A magnetic wheel, 200 mm across, lets a robot climb steel plate. Its rings need a body to join them to the axle. The wheel has two equal bodies, back to back; design one.

Datum: the wheel's mid-plane, on the axle's centre line.

- Rings on each body, outward from the datum: iron 10 wide, magnet 15, iron 10. All have a bore of 166 and are bonded on. The magnet is 192 across.
- The body must not carry magnetic flux between the rings.
- Axle: 25 mm, with an 8 × 7 key, 56 long, centred on the datum. A spacer of 32 mm bears on the hub 28 mm out.
- Loads on the wheel: 1.75 kN radial, 120 Nm peak.
- The fork begins 44 mm out. Nothing but the rings may come within 5 mm of the plate.
- Rust dust and sea air. Sixteen a year.

Steel would short-circuit the magnets, so the body is turned from 6061-T6. A drum of 165.9 leaves a thin glue gap inside the 166 rings. It is 35 long, the sum of the three. A lip of 186 × 5 backs the outer ring, and stays 7 mm off the plate.

The drum's wall is about 4 mm, on a web 10 thick at the mid-plane, where the two bodies meet. Three clearance holes and three M6 threads alternate on a circle of 136. Turned back to back, equal parts screw together with six screws and need no nuts.

The hub is 44 across and 28 long, so two hubs cover the whole key. At 120 Nm the key's flanks see 120 000 / 12.5 / (3 × 48) = 67 MPa, which 6061 bears. Six 38 mm holes lighten the web.

The part in CadQuery (millimetres):

```python
"""Wheel flange."""

import cadquery as cq

CLEAR = 6.6  # ISO 273 medium
LEAD_IN = 0.5
DRUM_D = 166
YOKE_W = 10
MAGNET_W = 15
STACK, DRUM_BORE = 2 * YOKE_W + MAGNET_W, DRUM_D - 8
LIP_D, LIP_T, WEB_T, WHEEL_BOLTS, HUB_D, HUB_L = 186, 5, 10, 136, 44, 28
AXLE_D = 25
KEY_W, KEY_DEPTH = 8, 3.3  # DIN 6885: width, and depth in the hub


def make_wheel_flange():
    """Two, back to back, carry the yokes and magnets; each has three screws and three threads."""
    axle, hub, bore = AXLE_D / 2, HUB_D / 2, DRUM_BORE / 2
    drum, lip, top = (DRUM_D - 0.1) / 2, LIP_D / 2, STACK + LIP_T
    section = [
        (axle + LEAD_IN, 0),
        (drum - LEAD_IN, 0),
        (drum, LEAD_IN),
        (drum, STACK),
        (lip - LEAD_IN, STACK),
        (lip, STACK + LEAD_IN),
        (lip, top - LEAD_IN),
        (lip - LEAD_IN, top),
        (bore + LEAD_IN, top),
        (bore, top - LEAD_IN),
        (bore, WEB_T),
        (hub, WEB_T),
        (hub, HUB_L),
        (axle + LEAD_IN, HUB_L),
        (axle, HUB_L - LEAD_IN),
        (axle, LEAD_IN),
    ]
    body = cq.Workplane("XZ").polyline(section).close().revolve(360, (0, 0), (0, 1))

    web = cq.Workplane("XY")
    openings = web.polarArray(92 / 2, 0, 360, 6).circle(38 / 2).extrude(WEB_T)
    screws = web.polarArray(WHEEL_BOLTS / 2, 30, 360, 3).circle(CLEAR / 2).extrude(WEB_T)
    threads = web.polarArray(WHEEL_BOLTS / 2, 90, 360, 3).circle(6 / 2).extrude(WEB_T)
    keyway = cq.Workplane("XY").box(axle + KEY_DEPTH, KEY_W, HUB_L, centered=(False, True, False))

    return body.cut(openings).cut(screws).cut(threads).cut(keyway)


result = make_wheel_flange()
```
